- 6,000 a year; three in each robot arm.
- Job: leads wires through a wrist joint's fast hollow shaft, and carries the ring that tells the joint's angle.
- Datum: underside of the joint's output flange, 0; Z up into the joint.
- Output flange: 14 mm bore, from 0 to 4.5. The part is fixed here for good and turns with it, ±360°.
- Fast shaft around it: 14 mm bore, from 5.5 to 71.7, up to 3,030 rpm. No contact.
- Encoder ring: 12 mm bore, 72.65 to 75.65, held by a set screw.
- Ball bearing, 12 mm bore, 79.75 to 83.75. It must slide off upward.
- Above the bearing, and lifted off with it: a fixed, rounded mouth for the wires, 9.6 mm across, its underside at 84.25. It keeps them off the tube's upper edge.
- Wires: a bundle 3.8 mm thick that twists a full turn each way and bends sideways below the flange.
- Room below 0: 2 mm.

The tube must run true over 84 mm inside a shaft that leaves it little room, so I turn it from drawn 6061 tube in steps that shrink upward.

Its foot, 13.98 mm across and 4.5 mm long, centres it. A flange 19 mm across and 1 mm thick squares it to the output and gives the adhesive a face. Inside the shaft it is 13 mm across, which leaves 0.5 mm all round.

At 72.65 it steps down to 11.98 mm. The step is the encoder ring's stop, and the neck slides into the bearing without glue, so the bearing can be lifted off. The bore is 10 mm; this leaves walls of 1.5 mm in the tube and 1 mm at the neck, which carry hardly any load.

The wires twist and bend at the lower end, where a sharp edge would cut them. The bore opens there in a bell mouth of 2.5 mm radius.

CAD program (CadQuery, mm):

```python
"""Small cable tube. Z points up into the joint, as in the brief, but the brief's 0 lies at Z = -54.65 here."""

import cadquery as cq

CENTRING = 0.01
LEAD_IN, EDGE = 0.5, 0.3
SPIGOT = 5
TUBE_WALL = 1
TUBE_FOOT = 1
BOARD_POST = 20
BOARD = 1.6
PRELOAD_HEIGHT = 1
TUBE_BELL = 2.5
HUB_LIFT, HUB_BEARING = 0.5, 4


class Module:
    """A joint module. Its origin is where the joint axis crosses the side port's; +Z points to the lid and +X out of the port."""

    def __init__(j, out, hub, bearing_width, tube_r, neck_r, deck):
        j.tube_r, j.neck_r = tube_r, neck_r
        j.gear_face = hub - out
        j.front_bearing = j.gear_face - 0.5 - bearing_width
        j.shaft_top = deck + 14
        j.board = deck + BOARD_POST
        j.tube_bearing = j.board + BOARD + HUB_LIFT
        j.tube_bottom, j.tube_top = -out - SPIGOT - TUBE_FOOT, j.tube_bearing + HUB_BEARING
        j.wire_r, j.foot_r, j.ring_seat = neck_r - TUBE_WALL, tube_r + 0.5, j.shaft_top + 1


SMALL = Module(out=49.65, hub=5, bearing_width=4, tube_r=6.5, neck_r=6, deck=3)


def chamfered(corners):
    """The outline through corners (r, z); a third number is that corner's chamfer."""
    points = []
    for before, corner, after in zip(corners[-1:] + corners[:-1], corners, corners[1:] + corners[:1]):
        here = cq.Vector(*corner[:2])
        ends = [here + (cq.Vector(*other[:2]) - here).normalized() * corner[2] for other in (before, after)] if len(corner) > 2 else [here]
        points += [(p.x, p.y) for p in ends]
    return points


def cable_tube_profile(j):
    """A flanged foot squares it to the output flange. Its neck carries the encoder ring, against a shoulder, and slides into the ball bearing, so that the bearing lifts off."""
    face, rim, foot, neck, seat_top = j.tube_bottom + TUBE_FOOT, j.foot_r + 2.5, j.foot_r - CENTRING, j.neck_r - CENTRING, j.front_bearing - PRELOAD_HEIGHT
    return [(j.wire_r, j.tube_bottom), (rim, j.tube_bottom, EDGE), (rim, face), (foot, face), (foot, seat_top), (j.tube_r, seat_top + LEAD_IN),
            (j.tube_r, j.ring_seat), (neck, j.ring_seat), (neck, j.tube_top, EDGE), (j.wire_r, j.tube_top, EDGE)]


j = SMALL

result = (
    cq.Workplane("XZ")
    .polyline(chamfered(cable_tube_profile(j)))
    .close()
    .revolve(360, (0, 0, 0), (0, 1, 0))
    .faces("<Z")
    .edges(cq.selectors.RadiusNthSelector(0))
    .fillet(TUBE_BELL)
)
```
